A field launcher stands on four slanting legs, and each leg needs a foot that spreads its load on bare earth and lets it be pegged down. The legs are aluminium tubes, two of 30 mm and two of 40 mm diameter, and lean 33° and 31° from the vertical; one foot must suit both. Taking the point where the leg's axis meets the foot's top as datum, a 10 mm steel peg with a 22 mm head is hammered in vertically, 44 mm out on the side to which the leg slants as it goes down. A leg presses with up to 840 N, and a peg holds about 0.5 kN sideways before the soil gives. The feet stay out in mud and rain; 160 are needed a year.

The foot has to carry a leg, hold a peg and be welded to aluminium, so I cut it by laser from 6 mm aluminium 6061-T6 and paint it together with the leg.

The outline is a disc of 80 mm radius about the datum. A 40 mm tube cut at 31° leaves an oval 46.5 mm long, so for the weld 15 mm remains between it and the peg's hole, and at least 56 mm to the rim. Between the 11 mm hole for the peg and the rim 30.5 mm of metal is left.

With the peg 44 mm out, its head stays about 10 mm clear of the tube, and the leg leans away from the hammer. Soft wet earth bears only about 0.05 MPa, and that sets the size. A plate just large enough for weld and peg would cover some 3,850 mm² and press on the soil with 0.22 MPa; stiff earth bears that, but in mud it would sink. The disc covers some 20,000 mm², so 840 N presses with 840 / 20,000 = 0.042 MPa. It weighs 0.32 kg. Half the load acts 34 mm from the middle and bends the plate; even if only a strip as wide as the 30 mm tube resisted, the stress would be 420 × 34 / (30 × 6² / 6) = 79 MPa, and 6061-T6 beside a weld yields at about 115 MPa. At 500 N the peg bears on the hole with 500 / (10 × 6) = 8 MPa. The shape is symmetrical, so one foot serves left and right.

The part in build123d (millimetres):

```python
"""Foot. Its underside is z = 0, so the datum, where the leg's axis meets its top, lies at (0, 0, 6); the peg is toward +x."""

from build123d import *

FOOT_T, FOOT_R, FOOT_TOE = 6, 80, 44  # so wide that soft wet earth bears it; the peg's place
PEG_D = 10
CLEAR = {3: 3.4, 4: 4.5, 5: 5.5, 6: 6.6, 8: 9, 10: 11, 12: 13}

with BuildPart() as foot:
    with BuildSketch():
        Circle(FOOT_R)
        with Locations((FOOT_TOE, 0)):
            Circle(CLEAR[PEG_D] / 2, mode=Mode.SUBTRACT)
    extrude(amount=FOOT_T)

result = foot.part
```
